Outer ring of a servo motor's stator, stacked 44 mm high. It slides over a star of twelve wound teeth and carries the flux from tooth to tooth. Measured from the motor axis:

- Teeth: every 30°, 5.9 mm wide, flat ends 34.22 mm out. The ring must grip them.
- Each tooth has a coil former round it, 15.2 mm wide, with its flat outer face 33.5 mm out.
- Outside: an aluminium frame bored 75 H7, heated and shrunk on. Frame and ring later warm by about 80 K; resin then takes over the torque.
- Flux: 0.44 mWb a tooth, half of it each way round.
- 5.28 million sheets a year.

The ring has only the space between the coil formers and the frame, so its inside follows the formers closely. Twelve flats lie 33.65 mm from the axis, 0.15 mm clear of them, and are 15.2 mm wide. The least iron is left at the ends of the flats: 3.04 mm. Half a tooth's flux gives 0.22 mWb / (3.04 × 44 mm²) = 1.64 T there, near the top of what electrical steel carries well.

Each flat has a notch 6.0 mm wide with its floor at 34.2 mm. The tooth end, at 34.22 mm, is gripped there, and the notch's sides stop the star from turning.

The outside is 75.08 mm for a shrink fit in the 75 mm bore. When warm, aluminium outgrows steel by 75 × 11e-6 × 80 = 0.066 mm, so little of that grip stays and the resin is needed. The sheet is 0.5 mm thick: the inside is punched first, then the ring is blanked.

The part in CadQuery (millimetres):

```python
"""Stator yoke lamination."""

import math
import cadquery as cq

PRESS = 0.04
SLOTS = 12
STATOR_D = 75
LAMINATION_T = 0.5
YOKE_D = STATOR_D + 2 * PRESS
NOTCH_W = 6
TOOTH_R = 34.2
YOKE_R = 33.65
OUTER_FLANGE_W = 15.2


def polar(radius, degrees):
    return radius * math.cos(math.radians(degrees)), radius * math.sin(math.radians(degrees))


def around(corners, count):
    """Corners of one pitch, repeated round the axis."""
    return [polar(math.hypot(x, y), math.degrees(math.atan2(y, x)) + 360 / count * k) for k in range(count) for x, y in corners]


def yoke_corners():
    """The inside of the yoke: twelve flats as wide as a bobbin, each with a notch for a tooth."""
    notch = [(YOKE_R, -NOTCH_W / 2), (TOOTH_R, -NOTCH_W / 2), (TOOTH_R, NOTCH_W / 2), (YOKE_R, NOTCH_W / 2)]
    return around([(YOKE_R, -OUTER_FLANGE_W / 2), *notch, (YOKE_R, OUTER_FLANGE_W / 2)], SLOTS)


lamination = (
    cq.Workplane("XY")
    .circle(YOKE_D / 2)
    .polyline(yoke_corners())
    .close()
    .extrude(LAMINATION_T)
)

result = lamination
```
